A motor at the rear of a manipulator's forearm drives a worm gear near the wrist. This part links them and also carries the disc of a holding brake. Two a year.

Positions along the axis, from the motor's mounting face:
- motor socket: from 0 back to −10.2
- frame plate with an 8 mm hole: 0 to 12
- brake: 12 to 27; its disc must slide a little along the shaft while it turns with it
- beam with a bore of 25 mm or more: from 27 on
- worm socket: 117 to 127.2

Both sockets have a 6.04 mm bore and the disc one of 6.02 mm, each with a flat 2.42 mm from the centre. The flats of motor and worm are in line.

Speed 5,000 rpm; torque 0.23 N m, 0.32 at peaks, either way; the brake holds 0.2 N m. Neither end may be pushed axially.

The mating bores settle the diameter, so bright C45 bar of 6 mm is used as drawn, sawn to length. Only the flats are milled.

The flats leave 5.4 mm of the bar's 6. Taken as a round of that size, at 0.32 N m the twist stress is 16 × 320 / (π × 5.4³) = 10 MPa. Whirling matters more on a long thin shaft. Over the free 117 mm, its first critical speed is around 50,000 rpm, ten times the working speed, so no middle bearing is needed.

The length is 137 mm, +0/−0.5. The sockets' floors are 137.4 apart, which leaves at least 0.4 mm of float, and neither motor nor worm is pushed.

A flat 0.6 mm deep drives everything. It is milled to 5.4 mm across the bar, +0/−0.05, so that it enters the mating flats with a little play. At the motor end it is 37 mm long, through socket, plate and brake, so the brake's disc can slide. At the worm end it is 12 mm long. Both flats lie on the same side.

The model, in CadQuery:

```python
"""Drive shaft. z = 0 is its motor end, 10 mm behind the motor's mounting face; +Z points to the worm."""

import cadquery as cq

FOREARM = 355
SMALL_BRAKE_LENGTH = 15
BRAKE_FLAT = 0.6
ROOT_END = 222
FRAME_T = 12
WORM_BOX = (32, 40, 31)
SHAFT_D = 6
SHAFT_IN = 10
SHAFT_FLAT = SHAFT_D / 2 - BRAKE_FLAT


def drive_shaft_length():
    return FOREARM - WORM_BOX[0] / 2 - ROOT_END + 2 * SHAFT_IN


length = drive_shaft_length()
shaft = cq.Workplane("XY").circle(SHAFT_D / 2).extrude(length)
for z0, z1 in ((0, SHAFT_IN + FRAME_T + SMALL_BRAKE_LENGTH), (length - SHAFT_IN - 2, length)):
    flat = (
        cq.Workplane("XY", origin=(SHAFT_FLAT, 0, z0))
        .box(SHAFT_D - SHAFT_FLAT, 2 * SHAFT_D, z1 - z0, centered=(False, True, False))
    )
    shaft = shaft.cut(flat)

result = shaft
```
